- Upper bar of a two-stage scissor lift, the one that the actuators push; one on each side.
- Datum: first pivot at (0, 0), x along the bar, y upward.
- Pivots at x = 0 and 220 take flanged bushes, 14 mm outside, whose bodies are 11 mm long.
- At x = 440 an M8 bolt clamps a sleeve to the bar.
- At (114, 13) sits a thrust rod's 14 mm spigot, 9.5 mm long. A bolt must draw the rod's shoulder tight on the bar.
- Worst load: the rod pushes 5,450 N up and back toward the first pivot, at 32° to the bar, while the end pin presses down with 500 N.
- The next bar moves 1.2 mm beside this one.
- Greenhouse damp.
- 40 a year.

The spigot and the bushes set the thickness: more than 9.5 mm, so that the bolt pulls on the shoulder, and no more than 11. I take 10 mm S355 plate, laser-cut and painted, with all pivot holes made in one set-up so that both sides of the lift match.

The bar is 22 mm wide, which leaves 4 mm beside each bush. The rod's hole would break out of that width, so it gets an ear of 30 mm diameter with 8 mm round the hole. The ear runs into the bar with a radius of 25 mm, to avoid a notch.

Bending is worst where the ear runs out, at x = 147. Moments about the first pivot give 786 N at the middle one, so 500 x 293 + 786 x 73 = 204 N m. On 10 x 22 mm that is 253 MPa against 355. At the middle bore it is 184 MPa.

The bar is flat and alike on both faces, so one shape serves left and right.

The model, in CadQuery:

```python
"""Drive bar."""

import cadquery as cq

BAR_L = 440
BAR_W = 22
BAR_T = 10
BUSH = (12, 14, 12)
THRUST_SPIGOT = 14
EAR_AT, EAR_D, EAR_BLEND = (114, 13), 30, 25  # the actuators' rod on the drive bars, along and above them


def scissor_bar(bores):
    """Lies along x from its first pin, with its middle plane on z = 0."""
    bar = (
        cq.Workplane("XY")
        .center(BAR_L / 2, 0)
        .slot2D(BAR_L + BAR_W, BAR_W)
        .extrude(BAR_T / 2, both=True)
    )
    for k, d in enumerate(bores):
        bar = (
            bar.faces(">Z")
            .workplane(origin=(0, 0, 0))
            .pushPoints([(k * BAR_L / 2, 0)])
            .hole(d)
        )
    return bar


BOLT_FIT = 8.2


def make_drive_bar():
    along, above = EAR_AT
    ear = (
        cq.Workplane("XY")
        .center(along, above)
        .circle(EAR_D / 2)
        .extrude(BAR_T / 2, both=True)
    )
    ear_corners = cq.selectors.BoxSelector(
        (along - BAR_W, BAR_W / 2 - 0.01, -1),
        (along + BAR_W, BAR_W / 2 + 0.01, 1),
    )
    return (
        scissor_bar([BUSH[1], BUSH[1], BOLT_FIT])
        .union(ear)
        .edges("|Z")
        .edges(ear_corners)
        .fillet(EAR_BLEND)
        .faces(">Z")
        .workplane(origin=(0, 0, 0))
        .pushPoints([EAR_AT])
        .hole(THRUST_SPIGOT)
    )


result = make_drive_bar()
```
